This is the load-bearing shell of one fork on a 2000 kg pallet truck; it reaches 1150 mm from the heel under the pallet and 208 mm back under the battery box, with its top 85 mm above the floor when lowered and its outer side joined to the box wall. A roller 85 mm in diameter swings on a rocker 132 mm wide about a 25 mm pin, 797 mm from the heel and 54 mm below the top; a 28 mm square rod along the inside of the fork pushes the rocker; lowered, the roller's centre is 921 mm from the heel and its crown level with the fork's top, and the pin takes about 31 kN, shared with two 10 mm webs inside, 136 mm apart. The pallet's pocket is 282 mm wide and 100 mm high, a separate nose closes the tip, a 4 mm sensor cable enters near the heel, and 400 forks are needed a year.

Only 85 mm is available from floor to top, and the rod and rocker must lie inside, so the fork is a channel open below. It is folded from 6 mm S235, 185 mm wide and 55 mm deep, which leaves 30 mm under it when lowered.

The pin's centre lies 1 mm above the flange's lower edge. Each flange therefore grows a lug 19 mm deeper there, still 11 mm off the floor. The rocker pushes on the pin just inside the webs, so these carry the load and the flanges only steady the pin's ends: 31 000/(25 × 20) = 62 MPa. Even double that, as the bending pin pries against the flanges, stays well below the 235 MPa at which S235 yields. The bores are reamed in line with the webs after welding.

A 220 × 136 mm window lets the roller and rocker come up through the top. It ends 13 mm beyond the lowered roller. Past the flanges the top sheet runs on, tapering to 100 mm to find the pocket. A 50 × 10 mm slot in the flanges admits the cable.

The model, in FreeCAD:

```python
"""Fork. About the middle of its top face, where the taper of the tip begins."""

import math

import FreeCAD as App
import Part
from FreeCAD import Vector

LEAD_IN = 0.5
BEND_R = {2: 2, 4: 4, 6: 8, 8: 10}  # inside radius for each sheet thickness
FORK_W = 185
FORK_H = 55
FORK_T = 6
FORK_TOP = 205
FORK_L = 1150
HEEL_Y = 768
FORK_START = 560
FORK_TIP = HEEL_Y + FORK_L
TIP_L = 128
TIP_W = 100
WEB_X = 68
FORK_SLOT = (700, 165, 50, 10)
ROLLER_WINDOW = (1635, 220, 2 * WEB_X)  # centre, length and width
ROCKER_PIVOT = (1565, 151)
ROCKER_PIN = 25
ROCKER_BOSS = 20


def outline(*corners):
    """A polygon; a third number rounds that corner."""
    points = [Vector(c[0], c[1], 0) for c in corners]
    ends, arcs = [], []
    for i, corner in enumerate(corners):
        point = points[i]
        if len(corner) > 2:
            radius = corner[2]
            back = (points[i - 1] - point).normalize()
            ahead = (points[(i + 1) % len(points)] - point).normalize()
            half = back.getAngle(ahead) / 2
            reach = radius / math.tan(half)
            start, end = point + back * reach, point + ahead * reach
            middle = point + (back + ahead).normalize() * (radius / math.sin(half) - radius)
            arcs.append(Part.Arc(start, middle, end).toShape())
            ends.append((start, end))
        else:
            ends.append((point, point))
    lines = [Part.makeLine(a[1], b[0]) for a, b in zip(ends, ends[1:] + ends[:1])]
    return Part.Face(Part.Wire(Part.sortEdges(arcs + lines)[0]))


def symmetric(*half):
    """The outline of which the right half is given."""
    return outline(*half, *[(-c[0], *c[1:]) for c in half[::-1]])


TIP_START = FORK_TIP - TIP_L

y, z = ROCKER_PIVOT[0] - TIP_START, ROCKER_PIVOT[1] - FORK_TOP
bend = BEND_R[FORK_T]
flat = FORK_W / 2 - FORK_T - bend

section = symmetric(
    (FORK_W / 2 - FORK_T, -FORK_T, bend),
    (FORK_W / 2 - FORK_T, -FORK_H),
    (FORK_W / 2, -FORK_H),
    (FORK_W / 2, 0, FORK_T + bend),
)
section.Placement = App.Placement(Vector(0, 0, 0), App.Rotation(Vector(1, 0, 0), 90))
channel = section.extrude(Vector(0, FORK_START - TIP_START, 0))

tip = symmetric((flat, 0), (flat, 8), (FORK_W / 2 - 2, 8), (TIP_W / 2, TIP_L, FORK_T + bend))
tip = tip.extrude(Vector(0, 0, -FORK_T))

lugs = []  # lugs that carry the pivot pin's ends
for x in (-FORK_W / 2, FORK_W / 2 - FORK_T):
    lug = outline((y - 75, -FORK_H), (y - 14, z - ROCKER_BOSS, 15), (y + 14, z - ROCKER_BOSS, 15), (y + 75, -FORK_H))
    lug.Placement = App.Placement(Vector(x, 0, 0), App.Rotation(Vector(1, 1, 1), 120))
    lugs.append(lug.extrude(Vector(FORK_T, 0, 0)))

fork = channel.multiFuse([tip] + lugs).removeSplitter()

fork = fork.cut(Part.makeCylinder(ROCKER_PIN / 2, FORK_W, Vector(-FORK_W / 2, y, z), Vector(1, 0, 0)))
rims = [
    e for e in fork.Edges
    if isinstance(e.Curve, Part.Circle) and e.isClosed() and abs(e.Curve.Center.x) > FORK_W / 2 - 1
]
fork = fork.makeChamfer(LEAD_IN, rims)

# way in for the tip sensor's lead; the side wall covers the outer one
slot_y, slot_z = FORK_SLOT[0] - TIP_START, FORK_SLOT[1] - FORK_TOP
r = FORK_SLOT[3] / 2
s = FORK_SLOT[2] / 2 - r
x = -FORK_W / 2
a = Vector(x, slot_y - s, slot_z - r)
b = Vector(x, slot_y + s, slot_z - r)
c = Vector(x, slot_y + s, slot_z + r)
d = Vector(x, slot_y - s, slot_z + r)
slot = Part.Wire([
    Part.makeLine(a, b),
    Part.Arc(b, Vector(x, slot_y + s + r, slot_z), c).toShape(),
    Part.makeLine(c, d),
    Part.Arc(d, Vector(x, slot_y - s - r, slot_z), a).toShape(),
])
fork = fork.cut(Part.Face(slot).extrude(Vector(FORK_W, 0, 0)))

window_y = ROLLER_WINDOW[0] - TIP_START
window = symmetric(
    (ROLLER_WINDOW[2] / 2, window_y - ROLLER_WINDOW[1] / 2, 14),
    (ROLLER_WINDOW[2] / 2, window_y + ROLLER_WINDOW[1] / 2, 14),
)
fork = fork.cut(window.extrude(Vector(0, 0, -FORK_T)))

result = fork
Part.show(result)
```
